A tool changer's arm is lowered and raised 110 mm by a rocker, and this cam moves the rocker both ways. It sits on a 36 mm shaft with a 10 x 8 mm key, between spacers 24 mm apart. At 0° of shaft turn the key points straight back, and seen from the rocker's side the shaft turns clockwise. From the shaft's axis the rocker's pivot lies 60 mm back and 85 mm down; its 30 mm roller, 66 mm from the pivot, reaches 13.6 mm past the cam's near face and must go from 62 mm below the axis to 98.5 mm below it between 79° and 131° of shaft turn, and return between 229° and 281°. The roller presses outward with up to 5.4 kN in the dwells, in oil, the case wall is 126 mm from the axis, the shop cannot grind curved tracks, and 1,500 cams a year are wanted.

Driving the rocker both ways calls for a closed track rather than a rim and a spring. Its walls stand 0.025 mm off the roller on each side, so little motion is lost when the load reverses.

A cam quenched after milling would distort and need its track ground, which is ruled out. Wear steel sold at 450 HB is hard enough to run as milled, at the price of faster wear than a ground, harder track. The blank is turned and bored and its keyway wire-cut first, as 450 HB is too hard for a broach; the track comes last, in one set-up, so that it runs true to the bore.

The track is 15 mm deep, which leaves 1.4 mm beyond the roller and a 9 mm floor. At its widest the outer wall reaches 113.6 mm. A radius of 121 mm leaves about 7 mm of rim there and clears the case by 5 mm. The moves follow a modified sine, which starts and ends without a jump in acceleration; between them the track is a plain arc.

The part in CadQuery (millimetres):

```python
"""Lift cam.

The shaft's axis is z. The near face, where the track opens, lies on z = 0, at the bottom; at 0 degrees of shaft turn
x points back and y up. CAM_Y, CAM_Z, COLLAR_Z and PIVOT count back from the arm's axis and up from the raised arm's top.
"""

import math
import cadquery as cq

LEAD_IN = 0.5
STROKE = 110
SWING_IN, DROP, TURN, RISE, SWING_OUT = (5, 63), (79, 131), (119, 241), (229, 281), (297, 355)
STEADY = {SWING_IN: 0.25, DROP: 0, TURN: 0.4, RISE: 0, SWING_OUT: 0.25}  # each move's share of constant speed
LIFT_PLAY = 0.025
COLLAR_Z = 210
CAM_Y = 130
CAM_Z = 290
CAMSHAFT_D = 36
LIFT_CAM_R, LIFT_CAM_T, LIFT_TRACK_DEPTH = 121, 24, 15
CAM_KEY = (10, 8, 160, 5)
KEYWAY_ROOM = 0.3
PIVOT, ROCKER_L, FOLLOWER_L, FOLLOWER_ANGLE = (190, 205), 205, 66, -19
FOLLOWER = (30, 14)


def polar(r, angle, centre=(0, 0)):
    return centre[0] + r * math.cos(math.radians(angle)), centre[1] + r * math.sin(math.radians(angle))


def modified_sine(t):
    pi = math.pi
    if 1 / 8 < t < 7 / 8:
        return (2 + pi * t - 9 / 4 * math.sin(pi / 3 + 4 * pi * t / 3)) / (4 + pi)
    return (4 * (t > 0.5) + pi * t - math.sin(4 * pi * t) / 4) / (4 + pi)


def done(a, move):
    """The share of a move that is done at camshaft angle a: a modified sine, with constant speed in its middle."""
    t, steady, top_speed = min(max((a - move[0]) / (move[1] - move[0]), 0), 1), STEADY[move], 4 * math.pi / (4 + math.pi)
    run = min(max(t - (1 - steady) / 2, 0), steady)
    return ((1 - steady) * modified_sine((t - run) / (1 - steady)) + top_speed * run) / (1 - steady + top_speed * steady)


def rocker_angle(a):
    drop = STROKE * (done(a % 360, DROP) - done(a % 360, RISE))
    return 180 - math.degrees(math.asin((COLLAR_Z - drop - PIVOT[1]) / ROCKER_L))


def lift_track(a, side):
    """The outer (1) or inner (-1) wall of the lift cam's track, where the follower stands at camshaft angle a."""

    def centre(a):
        x, y = polar(FOLLOWER_L, rocker_angle(a) + FOLLOWER_ANGLE, (PIVOT[0] - CAM_Y, PIVOT[1] - CAM_Z))
        return polar(math.hypot(x, y), math.degrees(math.atan2(y, x)) - a)

    (x0, y0), (x1, y1) = centre(a - 0.01), centre(a + 0.01)
    outward = math.degrees(math.atan2(y1 - y0, x1 - x0)) + 90
    return polar(side * (FOLLOWER[0] / 2 + LIFT_PLAY), outward, centre(a))


def keyway_to(bore, key):
    return bore / 2 + key[1] - key[3] + KEYWAY_ROOM


def lift_wall(side):
    def track(*angles):
        return [lift_track(a, side) for a in angles]

    return (
        cq.Workplane("XY")
        .spline(track(*range(DROP[0], DROP[1] + 1)))
        .threePointArc(*track((DROP[1] + RISE[0]) / 2, RISE[0]))
        .spline(track(*range(RISE[0] + 1, RISE[1] + 1)), includeCurrent=True)
        .threePointArc(*track((RISE[1] + DROP[0] + 360) / 2, DROP[0] + 360))
        .close()
        .extrude(LIFT_TRACK_DEPTH)
    )


keyway = cq.Workplane("XY").box(
    keyway_to(CAMSHAFT_D, CAM_KEY), CAM_KEY[0] + 0.04, LIFT_CAM_T, centered=(False, True, False)
)

cam = (
    cq.Workplane("XY")
    .circle(LIFT_CAM_R)
    .extrude(LIFT_CAM_T)
    .edges("%CIRCLE")
    .chamfer(1)
    .cut(cq.Workplane("XY").circle(CAMSHAFT_D / 2).extrude(LIFT_CAM_T))
    .edges(cq.selectors.RadiusNthSelector(0))
    .chamfer(LEAD_IN)
    .cut(lift_wall(1).cut(lift_wall(-1)))
    .cut(keyway)
)

result = cam
```
